This is the load-bearing half of a robot's right thigh; a screwed cover closes it. Datum: hip pitch axis, x to the knee, y forward, z outboard.

- Hip drive's output at z −19: pilot 60, 2.9 mm proud, inside a bearing ring to be pressed on at z −22 (60 to 68 across); six M5 on a 35 circle; two 5 mm dowels on radius 21 at ±60°.
- Cover lands at z 16.5.
- Knee pin at x 300: 10 mm spigot, clamped by a washer of 20.
- Shin, 30 wide, folds forward from 10° to 138°. Its stop pins, with 6 mm ends, stand at (263.3, 1.0) and (249.2, 10.8).
- Inside, a knee crank's pin circles the hip on radius 35, down to z −10.5. Its rod pulls up to 5.2 kN between hip and knee, where it holds a lever of the shin that sweeps 46 mm behind the knee pin.
- A 6 mm stop pin points inboard, on radius 61 at −49°, and takes 1.3 kN.

Hip torque is 80 N m about pitch and roll. 50 a year, outdoors.

The rod and crank need a hollow thigh, and sideways load needs a closed box. So this half is a deep channel, milled from 7075 plate in one piece, and the cover completes it.

Walls and lower floor are 2.5 mm. The 80 N m roll moment enters at the hub, so the floor there is 5 mm thick as far as x 85 and spreads it to the walls. A pad of 26 mm radius, 8 mm thick, takes the six M5 screws; the crank's pin passes outside it. The pilot centres the thigh, and radial slots let the dowels carry torque only.

The front wall ends at x 244 and the back wall at 304, so that the shin can fold forward. A boss round the knee bore sinks the washer.

The hip's stop pin is pressed 8 mm deep into a boss 11 mm thick. Eleven M3 threads and one 4 mm dowel round the rim tie the cover on. Pocket corners have a 5.5 mm radius for a stout cutter.

The part in CadQuery (millimetres):

```python
"""Right thigh."""

import math
import cadquery as cq

THIGH = SHIN = 300
PITCH_RANGE = (-28, 110)
KNEE_RANGE = (10, 138)
CLEAR = {2.5: 2.9, 3: 3.4, 4: 4.5, 5: 5.5}
PITCH = {2.5: 0.45, 3: 0.5, 4: 0.7, 5: 0.8, 6: 1}
LEAD = 0.5
PRESS = 0.02
SLIP = 0.03
HIP_STOP_PIN = (6, 18)
STOP_BEYOND = 2
NOSE_Z = 1
MOUNT_Z = 9
OUTPUT_R, DOWEL_R, DOWEL_D, DOWEL_ANGLES = 17.5, 21, 5, (60, -60)  # six M5 and two dowels
DOWEL_SLOT, DOWEL_SLOT_DEPTH = 1.5, 6  # in a link, each dowel has this much radial room
CROSS_ROLLER = (60, 76, 8)
CROSS_Z = 3
HUB_R = 33
LINK_T = MOUNT_Z - NOSE_Z
PITCH_STOP_R = 61
STOP_BOSS_R = 9
STOP_BOSS_T = 11
THIGH_HALF, SKIN, THIGH_HUB_R, THIGH_BLEND = 19, 2.5, 60, 35
THIGH_FRONT, THIGH_BACK, KNEE_R = 24, -50, 20
FRONT_WALL_END, BACK_WALL_END = 244, 304
KNEE_BOSS_D, KNEE_BOSS_H, KNEE_HEAD_D = 36, 3.5, 20
THIGH_PAD_R = 26
THIGH_PAD_T = 8
HUB_FLOOR_T, HUB_FLOOR_END = 5, 85  # the thick floor that takes the roll moment to the walls
RIM_SCREW_R, RIM_SCREW_ANGLES, EDGE_SCREWS, SCREW_EDGE, SCREW_BOSS_R = 56, (45, 90, 135, 225, 270), (105, 170, 235), 4.3, 3.7
POCKET_R = 5.5
THIGH_DOWEL, STOP_D, STOP_END_D = (-RIM_SCREW_R, 0), 8, 6
BUMPER_D = 16
BUMPER_ARM = 45
BUMPER_GIVE = 3
CRANK_R, LEVER_ANGLE, EYE_R = 35, -164, 11
KNEE_SPIGOT_D = 10
SHIN_HUB_R = 19
SHANK = (40, 0), 36 / 2  # the shin's first row: its place and half its depth


def polar(r, angle, centre=(0, 0)):
    return (centre[0] + r * math.cos(math.radians(angle)), centre[1] + r * math.sin(math.radians(angle)))


def level(z):
    """The workplane at z, whose axes are x and y."""
    return cq.Workplane("XY", origin=(0, 0, z))


def ring_of(r, count, start=0):
    return [polar(r, start + 360 * k / count) for k in range(count)]


def rods(z, points, d, height):
    """Cylinders that start at z and go up, or down if the height is negative."""
    return level(z).pushPoints(points).circle(d / 2).extrude(height)


def block(low, high):
    """A box between two corners in x and y, taller than the thigh."""
    return cq.Workplane("XY", origin=(*low, -2 * THIGH_HALF)).box(high[0] - low[0], high[1] - low[1], 4 * THIGH_HALF, centered=False)


def seat(z, point, d, depth, lead=LEAD):
    """A fitting bore with its lead-in, entered from below."""
    cone = cq.Solid.makeCone(d / 2 + lead, d / 2 - 0.5, lead + 0.5, pnt=cq.Vector(*point, z))
    return rods(z, [point], d, depth).union(cq.Workplane(obj=cone))


def tangents(a, ra, b, rb):
    """The four points at which a belt round two circles leaves them."""
    heading = math.degrees(math.atan2(b[1] - a[1], b[0] - a[0]))
    spread = math.degrees(math.acos((ra - rb) / math.dist(a, b)))
    return [polar(ra, heading - spread, a), polar(rb, heading - spread, b), polar(rb, heading + spread, b), polar(ra, heading + spread, a)]


OUTPUT_HOLES = ring_of(OUTPUT_R, 6, 30)
PITCH_STOP = polar(PITCH_STOP_R, sum(PITCH_RANGE) / 2 - 90)  # on the thigh; in the middle of the range it stands straight behind the hip
KNEE = (THIGH, 0)
INNER_Z = THIGH_HALF - SKIN
thigh_front = lambda x: THIGH_FRONT + (KNEE_R - THIGH_FRONT) * x / THIGH
RIM_SCREWS = [polar(RIM_SCREW_R, angle) for angle in RIM_SCREW_ANGLES]
COVER_SCREWS = [(x, y) for x in EDGE_SCREWS for y in (thigh_front(x) - SCREW_EDGE, THIGH_BACK + SCREW_EDGE)]
COVER_THREAD, DOWEL_DEPTH = 9, 7.5


def stop_place():
    """Where the stop pin meets the shin's front just beyond full bend, and its lever just short of straight."""
    lines = []
    for bend, heading, length, radius in ((KNEE_RANGE[1] + BUMPER_GIVE, 0, SHANK[0][0], SHANK[1]), (KNEE_RANGE[0] - STOP_BEYOND, LEVER_ANGLE, CRANK_R, EYE_R)):
        lines.append(polar(1, bend + heading + (-1 if heading else 1) * math.degrees(math.acos((SHIN_HUB_R - radius) / length))))
    (a, b), (c, d) = lines
    reach = (SHIN_HUB_R + STOP_D / 2) / (a * d - b * c)
    return round(THIGH + reach * (d - b), 1), round(reach * (a - c), 1)


STOP = stop_place()
BUMPER = polar(SHANK[1] + BUMPER_D / 2, KNEE_RANGE[1] + 90, polar(BUMPER_ARM, KNEE_RANGE[1], KNEE))


def thigh_outline(z):
    """The outline at z, counterclockwise from the back wall; all its arcs are tangent to their neighbours."""
    heel = (BACK_WALL_END - 2, THIGH_BACK + 14)
    heel_end, knee_start = tangents(heel, 14, KNEE, KNEE_R)[:2]
    knee_end = tangents((0, 0), THIGH_FRONT, KNEE, KNEE_R)[2]
    hub_end, stop_start = tangents((0, 0), THIGH_HUB_R, PITCH_STOP, STOP_BOSS_R)[:2]

    # the blend between the front wall and the hub
    front_normal = math.degrees(math.acos((THIGH_FRONT - KNEE_R) / THIGH))
    front_angle = front_normal - math.degrees(math.acos((THIGH_FRONT + THIGH_BLEND) / (THIGH_HUB_R + THIGH_BLEND)))
    front_blend = polar(THIGH_HUB_R + THIGH_BLEND, front_angle)

    # the blend between the stop's boss and the back wall
    drop = THIGH_BACK - THIGH_BLEND - PITCH_STOP[1]
    run = math.sqrt((STOP_BOSS_R + THIGH_BLEND) ** 2 - drop**2)
    back_start = (PITCH_STOP[0] + run, THIGH_BACK)

    return (
        level(z)
        .moveTo(*back_start)
        .lineTo(heel[0], THIGH_BACK)
        .tangentArcPoint(heel_end, relative=False)
        .lineTo(*knee_start)
        .tangentArcPoint(knee_end, relative=False)
        .lineTo(*polar(THIGH_BLEND, front_normal + 180, front_blend))
        .tangentArcPoint(polar(THIGH_HUB_R, front_angle), relative=False)
        .tangentArcPoint(hub_end, relative=False)
        .lineTo(*stop_start)
        .tangentArcPoint(polar(STOP_BOSS_R, math.degrees(math.atan2(drop, run)), PITCH_STOP), relative=False)
        .tangentArcPoint(back_start, relative=False)
        .close()
    )


def thigh_room(floor, start, bosses):
    """The pocket above a floor, from start toward the knee."""
    z, height = floor - THIGH_HALF, 2 * THIGH_HALF
    room = (
        thigh_outline(z)
        .offset2D(-SKIN)
        .extrude(height)
        .cut(rods(z, [*RIM_SCREWS, THIGH_DOWEL, *COVER_SCREWS], 2 * SCREW_BOSS_R, height))
    )
    if bosses:
        room = room.cut(rods(z, bosses, 2 * STOP_BOSS_R, height))
    room = room.intersect(block((start, -100), (400, 100)))
    return room.faces("<Z").wires().toPending().offset2D(-POCKET_R).offset2D(POCKET_R).extrude(height, combine=False)


# The pocket has three floors: above the hip stop's boss, over the hub, and from the hub to the knee, where it opens for the shin.
# Each room ends on a straight stretch of wall, clear of the screw bosses.
stop_room = thigh_room(STOP_BOSS_T, -THIGH_HUB_R, []).intersect(block((18, -THIGH_HUB_R), (70, 0)))
hub_room = thigh_room(HUB_FLOOR_T, -THIGH_HUB_R, [PITCH_STOP]).intersect(
    block((-THIGH_HUB_R, -THIGH_HUB_R), (HUB_FLOOR_END + 8, THIGH_HUB_R))
)
knee_opening = (
    level(-INNER_Z)
    .polyline([
        (FRONT_WALL_END, -KNEE_R), (THIGH - KNEE_R, THIGH_BACK + SKIN), (BACK_WALL_END, THIGH_BACK + SKIN), (BACK_WALL_END, -THIGH_HUB_R),
        (THIGH + THIGH_HUB_R, -THIGH_HUB_R), (THIGH + THIGH_HUB_R, THIGH_HUB_R), (FRONT_WALL_END, THIGH_HUB_R),
    ])
    .close()
    .extrude(2 * THIGH_HALF)
)
knee_room = thigh_room(SKIN, HUB_FLOOR_END, []).union(knee_opening)

thigh = (
    thigh_outline(-THIGH_HALF)
    .extrude(THIGH_HALF + INNER_Z)
    .cut(knee_room)
    .cut(hub_room)
    .cut(stop_room)
    .union(rods(-INNER_Z, [(0, 0)], 2 * THIGH_PAD_R, THIGH_PAD_T - SKIN))
)

# What a link has for an actuator's output: a pilot whose rim also holds the bearing's inner ring, six M5 and two radial slots.
# The pilot alone centres the link; the dowels clock it and bear on the slots' flanks.
thigh = (
    thigh.union(rods(-THIGH_HALF, [(0, 0)], 2 * HUB_R, -CROSS_Z))
    .cut(seat(-THIGH_HALF - CROSS_Z, (0, 0), CROSS_ROLLER[0] + SLIP, CROSS_Z))
    .cut(rods(-THIGH_HALF, OUTPUT_HOLES, CLEAR[5], THIGH_PAD_T))
)
for angle in DOWEL_ANGLES:
    thigh = thigh.cut(
        level(-THIGH_HALF)
        .pushPoints([polar(DOWEL_R, angle)])
        .slot2D(DOWEL_D + SLIP + DOWEL_SLOT, DOWEL_D + SLIP, angle)
        .extrude(DOWEL_SLOT_DEPTH)
    )

# Boss and pin bore, on the thigh's floor
thigh = (
    thigh.union(rods(-THIGH_HALF, [KNEE], KNEE_BOSS_D, -KNEE_BOSS_H))
    .cut(rods(-THIGH_HALF, [KNEE], KNEE_HEAD_D + 0.2, -KNEE_BOSS_H))
    .cut(seat(-THIGH_HALF, KNEE, KNEE_SPIGOT_D + SLIP, SKIN, 0.3))
)

# Stops, and the cover's threads and dowel; blind threads are drilled three pitches deeper
thigh = (
    thigh.cut(rods(-INNER_Z, [STOP, BUMPER], STOP_END_D, -SKIN))
    .cut(seat(-THIGH_HALF, PITCH_STOP, HIP_STOP_PIN[0] - PRESS, LINK_T, 0.3))
    .cut(rods(-THIGH_HALF, [PITCH_STOP], HIP_STOP_PIN[0] - 0.2, LINK_T + 1))
    .cut(rods(INNER_Z, RIM_SCREWS + COVER_SCREWS, 3, -COVER_THREAD))
    .cut(rods(INNER_Z, RIM_SCREWS + COVER_SCREWS, 3 - PITCH[3], -COVER_THREAD - 3 * PITCH[3]))
    .cut(rods(INNER_Z, [THIGH_DOWEL], 4 - PRESS, -DOWEL_DEPTH))
    .cut(rods(INNER_Z, [THIGH_DOWEL], 3.8, -DOWEL_DEPTH - 1))
)

result = thigh
```
